- Fixes a guide block to a motor housing and stops the table at full stroke; 1,500 a year, indoors.
- Datum: housing pocket floor, under the block's middle.
- Block: 20 wide, 39.9 long, underside 2.5 up, but 3.2 up on the last 5 at each end; M3 threads beneath, on 16 along x 15. It must lie parallel to the stroke. No access through the housing.
- Pocket: 29.7 wide, 3 deep, from 19.6 ahead to 26.6 behind, 3.5 corner radii. Four M2.5 on 26 along x 25; two 2.5 dowels 25 apart across the middle, 4.8 high. Hollows 5.5 wide, 0.9 deep, lie under the block's threads.
- Guide moment: 13 N m.
- Two rubber pads, 9 x 6, 9.9 off centre, 7 up, strike forward with 325 N each, 23 behind.
- Table overhead: 30.4 clear width up to 7 high, then 21; from 12 behind rearward, 30.4 up to 10.5.
- Guide rail: 9 wide, on the centre line, underside 6 up. It travels with the table, through the block and out past its rear.

The block's threads can only be reached from below, so the seat is a separate piece: block to seat on the bench, then seat to housing from above.

It is a channel milled from 6061, 29.5 x 42.5 mm, with a 2.5 mm floor and rims 5 mm high. One rim's inner wall is the datum. The bed is 0.3 mm wider than the block, which is pressed to that wall and screwed down. Wall and dowel holes are cut in one set-up, so they agree. The block's screw heads sink 1 mm into the underside, and the housing's hollows take the rest.

The four rim screws are 26 mm apart along the stroke: 13 N m gives 500 N, or 250 N on each of two.

At the rear stand two stop lugs, 2.9 mm thick, each with a gusset 3.75 mm wide and 7 mm long. The gusset alone would carry 325 N at 4.5 mm with 1,460 / 30.6 = 48 MPa.

The model, in CadQuery:

```python
"""Guide seat."""

import cadquery as cq

PRESS = 0.01
EDGE = 0.3
CLEAR = {2: 2.2, 2.5: 2.7, 3: 3.2, 4: 4.3, 5: 5.5}

BLOCK_W = 20
BLOCK_HOLES = (16, 15)
SEAT_W = 29.5
SEAT_T = 5
SEAT_FLOOR = 2.5
SEAT_R = 3.5
SEAT_FRONT = 19.5
SEAT_REAR = -23
LUG_T, LUG_H, LUG_GAP, GUSSET_L, GUSSET_GAP = 2.9, 5, 10, 7, 22
BED_REAR, BED_PLAY = SEAT_REAR + LUG_T, 0.3
BLOCK_HEAD_D = 6.2
BLOCK_HEAD_SUNK = 1
SEAT_ROWS = 25
SEAT_PIN = 2.5
SEAT_PIN_HOLE = SEAT_PIN + PRESS  # 0.01 in 25 leaves the block parallel to the stroke within 0.012 over its 30 mm

POCKET_H = SEAT_T + LUG_H - SEAT_FLOOR

lug_room = (
    cq.Workplane("XY", origin=(BED_REAR + 2.3, 0, SEAT_FLOOR))
    .rect(4.6, GUSSET_GAP)
    .extrude(POCKET_H)
    .edges("|Z")
    .fillet(1.6)
)

# the wall at y = -10 is the datum: the block is pressed to it, then screwed down
block_bed = (
    cq.Workplane("XY", origin=(BED_REAR + 24, BED_PLAY / 2, SEAT_FLOOR))
    .rect(48, BLOCK_W + BED_PLAY)
    .extrude(POCKET_H)
    .edges("|Z")
    .fillet(SEAT_R)
)

lugs = (
    cq.Workplane("XY", origin=(SEAT_REAR + GUSSET_L / 2, 0, SEAT_T))
    .pushPoints([(0, s * (SEAT_W + LUG_GAP) / 4) for s in (-1, 1)])
    .rect(GUSSET_L, (SEAT_W - LUG_GAP) / 2)
    .extrude(LUG_H)
)

seat = (
    cq.Workplane("XY", origin=((SEAT_FRONT + SEAT_REAR) / 2, 0, 0))
    .rect(SEAT_FRONT - SEAT_REAR, SEAT_W)
    .extrude(SEAT_T)
    .edges("|Z and >X")
    .fillet(SEAT_R)
    .union(lugs)
    .cut(lug_room)
    .cut(block_bed)
)

# all holes are made from the underside
seat = (
    seat.faces("<Z")
    .workplane(origin=(0, 0, 0))
    .rarray(26, SEAT_ROWS, 2, 2)
    .hole(CLEAR[2.5])
)
seat = (
    seat.faces("<Z")
    .workplane(origin=(0, 0, 0))
    .rarray(1, SEAT_ROWS, 1, 2)
    .cskHole(SEAT_PIN_HOLE, SEAT_PIN_HOLE + 2 * EDGE, 90)
)
seat = (
    seat.faces("<Z")
    .workplane(origin=(0, 0, 0))
    .rarray(*BLOCK_HOLES, 2, 2)
    .cboreHole(CLEAR[3], BLOCK_HEAD_D, BLOCK_HEAD_SUNK)
)

result = seat
```
